- Bearing for the ends of a link that keeps a sprayer's hanging nozzle bar upright while its wing folds.
- The link is a 25 mm square aluminium bar with a 16 mm hole across each end. One bush enters from each side of the hole.
- The pin through it is stainless, 11.94 mm.
- The link's end sits in the middle of a steel fork 50 mm wide. It must stay centred and must not scrape the cheeks, with 1 mm of play in all.
- Load: up to 1.6 kN along the link.
- Motion: 87° in about 22 seconds, a few times an hour.
- Nobody will grease it, and copper sprays and water reach it.
- 480 a year.

Slow motion, water and no grease point to a plastic bearing. Acetal runs dry on stainless, takes up little water and turns cleanly from rod.

The bush also does the spacing. Beside the link there is 12.5 mm to each cheek, so the flange is 12 mm thick and 22 mm across: two of them centre the link and leave 1 mm of play. No loose washers are needed.

The seat is 12 mm long, so two bushes meet in the 25 mm bar with 1 mm between them, and each flange seats fully. At 16.08 mm it presses into the 16 mm hole. The bore is 12.25 mm, which leaves running room on the pin after the press fit has closed it slightly.

The bar backs only the seats, so I count 12 mm of each bush: 1,600 N over 12 × 24 mm is 5.6 MPa, still light for acetal. The seat's tip is chamfered to start straight.

The part in build123d (millimetres):

```python
"""Link bush."""

from functools import cache
from build123d import *

BOOM_BEAM = (50, 80, 3)
FORK = BOOM_BEAM[0]
PLAY = 1
CLEVIS_D = 12
LINK = (25, 25)
LINK_BUSH_D = 16


def outline(points, r=0, plane=Plane.XY):
    """A face through (x, y) corners, rounded by r or by a corner's own third number."""
    with BuildSketch(plane) as sketch:
        Polygon(*[p[:2] for p in points], align=None)
        for p in points:
            if radius := p[2] if len(p) > 2 else r:
                fillet(sketch.vertices().sort_by_distance((p[0], p[1], 0))[0], radius)
    return sketch.sketch


def turned(profile):
    """Revolves (radius, z) corners about z."""
    revolve(outline(profile, plane=Plane.XZ), Axis.Z)


def flanged(bore, seat, length, flange_d, flange_t):
    """A flanged bush: the flange lies under z = 0, and the seat leads in at its tip."""
    r, s = bore / 2, seat / 2
    return [(r + 0.5, -flange_t), (flange_d / 2, -flange_t), (flange_d / 2, 0), (s, 0), (s, length - 1), (s - 0.5, length), (r + 0.5, length), (r, length - 0.5), (r, 0.5 - flange_t)]


LINK_BUSH = flanged(CLEVIS_D + 0.25, LINK_BUSH_D + 0.08, 12, 22, (FORK - PLAY - LINK[0]) / 2)


@cache
def make_link_bush():
    with BuildPart() as p:
        turned(LINK_BUSH)
    return p.part


result = make_link_bush()
```
